At the back of a toy car this piece closes the seat of a mist-making disc, guides the mist out as an exhaust pipe and holds two lamps below it. On the outlet's axis, measured from the tank's back wall, the seat's rim lies at 6.8 mm round an 18.1 mm bore. A rubber ring in it, 18 mm outside and 13.6 mm inside, must be pressed to end at 4.6 mm, and the disc's two leads come out downward. Tapping screws of 2.3 mm go in 12.6 mm to each side of the axis. The lamps are 3 mm LEDs, 5.5 mm to each side and 14.5 mm below; a clear cover, 19 × 8 mm with a 1.2 mm wall, is cemented over them. It will be wet, and 100,000 are made yearly.

Everything here points along one axis, so a single ABS moulding from a two-part tool can do it. A 1.5 mm flange lands on the seat's rim and stops the screws. From it an 18 mm spigot reaches in to exactly 4.6 mm, so the flange, and not the assembler's hand, sets how hard the rubber is squeezed.

The passage starts at the ring's own 13.6 mm bore, so no step stands in front of the disc. It then narrows into a pipe 14 mm across outside and 8.7 mm long, tapered 4 degrees so that it releases easily and looks like an exhaust. A slot in the spigot's lower side lets the disc's leads out unpinched.

The flange runs on downward to carry the lamps in two 3.15 mm holes. A pad 0.8 mm high round them fits inside the clear cover and locates it for cementing.

CAD program (CadQuery, mm):

```python
"""Nozzle."""

import math
import cadquery as cq

WALL = 1.5
RIB = 1.2
RIB_DRAFT = 0.6  # degrees
SIDES = (-1, 1)
CLEAR = 2.5
DISC_THICK = 0.7
DISC_AT = 2.7
SEAL_D = 18
SEAL_BORE = 13.6
SEAL_LIP = 1.2
SEAL_END = DISC_AT + DISC_THICK + SEAL_LIP
SEAT_D, SEAT_L, NOZZLE_SCREW_Y = 21, 6.8, 12.6
NOZZLE_D, NOZZLE_L = 14, 8.7
LAMP_Y, LAMP_DROP, LENS = 5.5, 14.5, (19, 8, 5)


def slope(degrees):
    return math.tan(math.radians(degrees))


def turned(points):
    """An outline in radius and z, revolved about z."""
    return cq.Workplane("XZ").polyline(points).close().revolve(360, (0, 0), (0, 1))


def spigot(d, z0, z1, lead):
    """A pilot, d across at z0, with a chamfered tip at z1."""
    tip = d / 2 - abs(z1 - z0) * slope(RIB_DRAFT)
    return turned([(0, z0), (d / 2, z0), (tip, z1 - math.copysign(lead, z1 - z0)), (tip - lead, z1), (0, z1)])


face, press, r = SEAT_L + WALL, SEAL_END, NOZZLE_D / 2
corners = [
    (-10, -LAMP_DROP - 4.5),
    (10, -LAMP_DROP - 4.5),
    (NOZZLE_SCREW_Y + 4.5, 0),
    (7, SEAT_D / 2),
    (-7, SEAT_D / 2),
    (-NOZZLE_SCREW_Y - 4.5, 0),
]
flange = (
    cq.Sketch()
    .polygon(corners + corners[:1])
    .vertices("<Y").fillet(3).reset()
    .vertices("<X or >X").fillet(5).reset()
    .vertices(">Y").fillet(8).reset()
)
inset = RIB + 0.05
lens = (
    cq.Workplane("XY", origin=(0, -LAMP_DROP, face))
    .rect(LENS[0] - 2 * inset, LENS[1] - 2 * inset)
    .extrude(0.8)
    .edges("|Z")
    .fillet(3.5 - inset)
)
bore = turned([
    (0, press),
    (SEAL_BORE / 2, press),
    (SEAL_BORE / 2 - 0.1, SEAT_L - 0.2),
    (r - WALL, face - 0.6),
    (r - WALL - 0.04, face),
    (r - WALL - NOZZLE_L * slope(4), face + NOZZLE_L),
    (0, face + NOZZLE_L),
])
# the disc's leads
leads = (
    cq.Workplane("XY", origin=(0, -7.5, press))
    .rect(2.4, 5)
    .extrude(SEAT_L - 0.3 - press, taper=3)
)
screws = (
    cq.Workplane("XY")
    .pushPoints([(side * NOZZLE_SCREW_Y, 0) for side in SIDES])
    .circle(CLEAR / 2)
    .extrude(10)
)
lamps = (
    cq.Workplane("XY")
    .pushPoints([(side * LAMP_Y, -LAMP_DROP) for side in SIDES])
    .circle(3.15 / 2)
    .extrude(10)
)

nozzle = (
    cq.Workplane("XY", origin=(0, 0, SEAT_L))
    .placeSketch(flange)
    .extrude(WALL, taper=3)
    .union(lens)
    .union(spigot(SEAL_D, SEAT_L, press, 0.3))
    .union(cq.Workplane("XY", origin=(0, 0, face)).circle(r).extrude(NOZZLE_L, taper=4))
    .cut(bore)
    .cut(leads)
    .cut(screws)
    .cut(lamps)
)

result = nozzle
```
